- Closes the rear end of a ceiling-hung robot's base and carries all its outside connections. 300 a year, indoors.
- Datum: y from the middle plane, z up from the base's underside.
- Base end face: sides at y ±87.5 at z 0 and ±90 at z 138, lower corners R14. M4 threads at (±83.5, 145), (±83, 79) and (±81, 16).
- The base's lid ends at z 151.5; the ceiling is at z 154.
- Behind the panel a motor fills y ±40, and the side walls stand at about ±77. Leads need the space between.
- To carry: two circular sockets (24 mm body, 36 mm square flange, four M3 on a 28 mm square); one 26-pin D socket mounted from behind (cut-out 28.8 x 11.4, posts 33.3 apart); two M12 air unions, 14 across flats.
- Plugs are pushed and pulled by hand.

The panel is a flat closure with many holes, so it is laser-cut from 1.5 mm stainless 304, which needs no paint.

Its outline follows the base's end and stops level with the lid at z 151.5, 2.5 mm short of the ceiling. Six 4.5 mm holes take the M4 screws.

The connectors stand in two columns at y ±59, the middle of the bays between motor and wall, so their bodies and leads miss the motor. Power sits high on one side and signals high on the other, both at z 120. The air unions lie below power, 18 mm apart: their hexagons are 16.2 mm across corners and still turn. The D socket stands upright below signals.

Each circular socket gets a 24.5 mm hole, 0.25 mm clear all round. In the D cut-out only 0.55 mm would remain between the opening and each post's hole. The laser would burn that away, so the holes open into it.

CAD program (FreeCAD, mm):

```python
"""Connector panel, drawn flat: x and y here are the base's y and z, and z points outward from the base's end face."""

import FreeCAD as App
import Part
from FreeCAD import Vector

CLEAR = {3: 3.4, 4: 4.5, 5: 5.5, 8: 9}
BASE_HALF_TOP, BASE_HALF_FOOT, BASE_CORNER = 90, 87.5, 14
PANEL_T, PANEL_TOP = 1.5, 151.5
PANEL_HOLES = [(side * y, z) for y, z in ((83.5, 145), (83, 79), (81, 16)) for side in (-1, 1)]
POWER_AT, SIGNAL_AT, USER_AT, AIR_AT = (-59, 120), (59, 120), (59, 76), [(-59, 88), (-59, 70)]
SOCKET = dict(tail=24, holes=28)
D_SUB = dict(holes=33.3, cut_l=28.8, cut_w=11.4)  # DA shell, 26 pins, and its cut-out for rear mounting (IEC 60807-3, MIL-DTL-24308)
BULKHEAD_D = 12


def holes(radius, places):
    return [Part.makeCylinder(radius, PANEL_T, Vector(x, y, 0)) for x, y in places]


def upright_edges(shape):
    return [e for e in shape.Edges if abs(e.CenterOfMass.z - PANEL_T / 2) < 1e-4]


def panel_blank():
    corners = [(-BASE_HALF_FOOT, 0), (BASE_HALF_FOOT, 0), (BASE_HALF_TOP, PANEL_TOP), (-BASE_HALF_TOP, PANEL_TOP)]
    outline = Part.makePolygon([Vector(x, y, 0) for x, y in corners + corners[:1]])
    blank = Part.Face(outline).extrude(Vector(0, 0, PANEL_T))
    blank = blank.makeFillet(BASE_CORNER, [e for e in upright_edges(blank) if e.CenterOfMass.y < 1])
    blank = blank.makeFillet(2, [e for e in upright_edges(blank) if e.CenterOfMass.y > PANEL_TOP - 1])
    return blank.cut(holes(CLEAR[4] / 2, PANEL_HOLES))


SOCKET_HOLES = [(y + u * SOCKET["holes"] / 2, z + v * SOCKET["holes"] / 2) for y, z in (POWER_AT, SIGNAL_AT) for u in (-1, 1) for v in (-1, 1)]


def d_sub_cut_out():
    """The plug's shell enters it too. The posts' holes open into it, as the laser would burn the webs away."""
    w, l = D_SUB["cut_w"], D_SUB["cut_l"]
    opening = Part.makeBox(w, l, PANEL_T, Vector(-w / 2, -l / 2, 0))
    opening = opening.makeFillet(2, upright_edges(opening))

    r, h = CLEAR[3] / 2, D_SUB["holes"] / 2
    slot = Part.Wire([
        Part.LineSegment(Vector(r, -h, 0), Vector(r, h, 0)).toShape(),
        Part.Arc(Vector(r, h, 0), Vector(0, h + r, 0), Vector(-r, h, 0)).toShape(),
        Part.LineSegment(Vector(-r, h, 0), Vector(-r, -h, 0)).toShape(),
        Part.Arc(Vector(-r, -h, 0), Vector(0, -h - r, 0), Vector(r, -h, 0)).toShape(),
    ])
    return opening.fuse(Part.Face(slot).extrude(Vector(0, 0, PANEL_T))).removeSplitter()


cuts = holes(SOCKET["tail"] / 2 + 0.25, (POWER_AT, SIGNAL_AT))
cuts += holes(BULKHEAD_D / 2 + 0.15, AIR_AT)
cuts.append(d_sub_cut_out().translated(Vector(USER_AT[0], USER_AT[1], 0)))
cuts += holes(CLEAR[3] / 2, SOCKET_HOLES)

result = panel_blank().cut(cuts).removeSplitter()
Part.show(result)
```
